- Covers a clamped joint between two fixed sections of a robot arm, and keeps out dust and splashing water.
- Seat: the outside of a clamp, Ø97 and 12 mm wide, split in two places by 1 mm gaps. Beside each gap a screw pocket opens in it, 9 mm wide and some 27 mm long, midway between the clamp's sides.
- On each side of the seat stands a shoulder of Ø100; the shoulders are 13 mm apart.
- The ring should stand no more than 1 mm proud of the shoulders.
- It goes on last, over one of the shoulders, by hand, and comes off whenever the joint is opened.
- No motion in use. Oily hands, cleaning cloths, room temperature.
- 600 a year.

The ring seals with its edges, which press on both shoulders. Its hug on the clamp only holds it in place, for the clamp stands half a millimetre clear of each shoulder and water could run in there. A plain band does both, so it is sliced from NBR hose, which stands oil and needs no mould for 600 pieces.

Its free bore is Ø95.6, 1.4% under the seat, enough to hold it in place without glue. To pass the Ø100 shoulder it stretches by 4.6%, which fingers can manage. The free width is 13.3 mm in a 13 mm space, so both edges stay pressed; much more would make the band bulge. The wall is 2 mm. On its seat it stands about half a millimetre above the shoulders, inside the limit, and it bridges the gaps of the clamp without sinking in. Over the screw pockets it rests on the 1.5 mm of clamp left at each side, and its light tension bends it in by less than 0.1 mm.

CAD program (build123d, mm):

```python
"""Narrow flat ring."""

from types import SimpleNamespace as Sizes
from build123d import *

WIDE = Sizes(name="Wide", r=58, flange=46, bore=36)  # flange and bore
NARROW = Sizes(name="Narrow", r=50, flange=38, bore=28)
FLANK = 4
RING_T, RING_STRETCH = 2, 0.014  # flat ring: wall, and the part by which its free bore lies under its seat
BAND_FREE = 13.3
for c in (WIDE, NARROW):
    c.neck, c.clamp, c.screw, c.dowel = c.flange - FLANK, c.r - 1.5, c.flange + 5, c.bore + 3.2


def free_bore(seat):
    return round(seat * (1 - RING_STRETCH), 1)


seat = NARROW.clamp
wide = BAND_FREE

with BuildPart() as band:
    with BuildSketch():
        Circle(free_bore(seat) + RING_T)
        Circle(free_bore(seat), mode=Mode.SUBTRACT)
    extrude(amount=wide / 2, both=True)

result = band.part
```
